Two plastic covers meet along each flank of a small vehicle and need something firm to be screwed to. Take the vehicle's centre at deck level as datum. The covers' inner wall stands 268.8 mm out at the deck and leans inward by 0.6° as it rises. Their M5 screws come from outside, 29 mm above the deck, at -205, -115, -70, 115 and 205 mm along the vehicle, at the same places on both flanks. The steel deck offers M6 threads 248 mm out, at -150 and 150 mm. Between -125 and -85 mm another part's foot, 6 mm high, reaches out to 265 mm. Someone tugging at a cover may pull with 150 N at one screw. We build 1,000 vehicles a year, each with two flanks, and would like one part for both.

I make a 444 mm strip of 3 mm mild steel that lies against the cover's wall at the same 0.6° lean, with two feet bent inward onto the deck. The feet are 30 mm wide, so the bends are short and both can be made in one stroke. Between them the strip starts 9 mm above the deck, which is 3 mm over the neighbouring foot.

The screws have no access from inside once the cover is on, so clinch nuts go into 6.4 mm holes. The worst screw sits between the feet, 65 mm from one and 205 mm from the other. As a simple beam, the strip sees 150 × 65 × 205 / 270 = 7.4 Nm there. Beside the hole, 25.6 mm of its height is left at 3 mm thickness, so that gives 193 MPa, against a yield of 235.

The five screw places aren't symmetrical lengthwise. I cut six holes, at 70, 115 and 205 mm either way from the middle. Turned by half a turn, the same rail then fits the other flank, and one hole stays empty on each.

The part in build123d (millimetres):

```python
"""Cover rail, in place on the flank at +x. z = 0 is the floor, 31 mm below the deck."""

import math
from build123d import *

WIDTH = 545
SKIN_LOW = 43
WALL = 3.8
DRAFT = 0.6
COVER_SCREW_Y, COVER_SCREW_Z = {-1: (-205, -115), 1: (-70, 115, 205)}, 60
CLEARANCE = 25
PLATE_T = 6
DECK = CLEARANCE + PLATE_T
RAIL_T, RAIL_HALF, RAIL_TOP, RAIL_FOOT_X, RAIL_FOOT_Y = 3, 222, 72, 248, 150
Y = Vector(0, 1, 0)
ENDS = (-1, 1)
HIGH = (Align.CENTER, Align.CENTER, Align.MAX)
CUT = Mode.SUBTRACT
FREE = {3: 3.4, 4: 4.5, 5: 5.5, 6: 6.6, 8: 9}  # ISO 273 clearance holes
CLINCH_HOLE = 6.4  # for an M5 self-clinching nut


def sin(angle):
    return math.sin(math.radians(angle))


def cos(angle):
    return math.cos(math.radians(angle))


def tan(angle):
    return math.tan(math.radians(angle))


def polar(radius, angle, about=(0, 0)):
    return about[0] + radius * cos(angle), about[1] + radius * sin(angle)


def heading(a, b):
    return math.degrees(math.atan2(b[1] - a[1], b[0] - a[0]))


def holes(plane, spots, d, depth):
    """Holes that go down from a plane."""
    with Locations(plane), Locations(*spots):
        Cylinder(d / 2, depth, align=HIGH, mode=CUT)


def block(xs, ys, zs, mode=Mode.ADD):
    with Locations((min(xs), min(ys), min(zs))):
        Box(*(abs(b - a) for a, b in (xs, ys, zs)), align=Align.MIN, mode=mode)


def level(z):
    return Plane.XY.offset(z)


def bent(plane, points, thickness, radius):
    """The section of a bent sheet. The points run along one face, and the metal lies to their left."""
    ways = [heading(a, b) for a, b in zip(points, points[1:])]
    turns = [0, *((b - a + 180) % 360 - 180 for a, b in zip(ways, ways[1:])), 0]
    others = [polar(thickness / cos(turn / 2), way + 90 + turn / 2, p) for p, way, turn in zip(points, [ways[0], *ways], turns)]
    with BuildSketch(plane) as sketch:
        with BuildLine():
            Polyline(*points, *others[::-1], close=True)
        make_face()
        for near, far, turn in list(zip(points, others, turns))[1:-1]:
            for corner, outside in ((near, turn > 0), (far, turn < 0)):
                fillet(sketch.vertices().sort_by_distance((*corner, 0))[0], radius + thickness * outside)
    return sketch.sketch


def on_flank(side, y):
    """The plane of the drafted side wall at a cover screw."""
    return Plane((side * (WIDTH / 2 - (COVER_SCREW_Z - SKIN_LOW) * tan(DRAFT)), y, COVER_SCREW_Z), Y, (side * cos(DRAFT), 0, sin(DRAFT)))


flank = lambda z: (WIDTH / 2 - WALL - (z - SKIN_LOW) * tan(DRAFT), z)
foot = 15
with BuildPart() as rail:
    extrude(bent(Plane.XZ, [(RAIL_FOOT_X - 11, DECK), flank(DECK), flank(RAIL_TOP)], RAIL_T, RAIL_T), RAIL_HALF, both=True)
    for span in ((-RAIL_HALF, -RAIL_FOOT_Y - foot), (foot - RAIL_FOOT_Y, RAIL_FOOT_Y - foot), (RAIL_FOOT_Y + foot, RAIL_HALF)):
        block((0, WIDTH), span, (0, DECK + 9), CUT)
    for y in sorted({end * y for end in ENDS for y in COVER_SCREW_Y[1]}):
        holes(on_flank(1, y), [(0, 0)], CLINCH_HOLE, 10)
    holes(level(DECK + RAIL_T), [(RAIL_FOOT_X, end * RAIL_FOOT_Y) for end in ENDS], FREE[6], RAIL_T)

result = rail.part
```
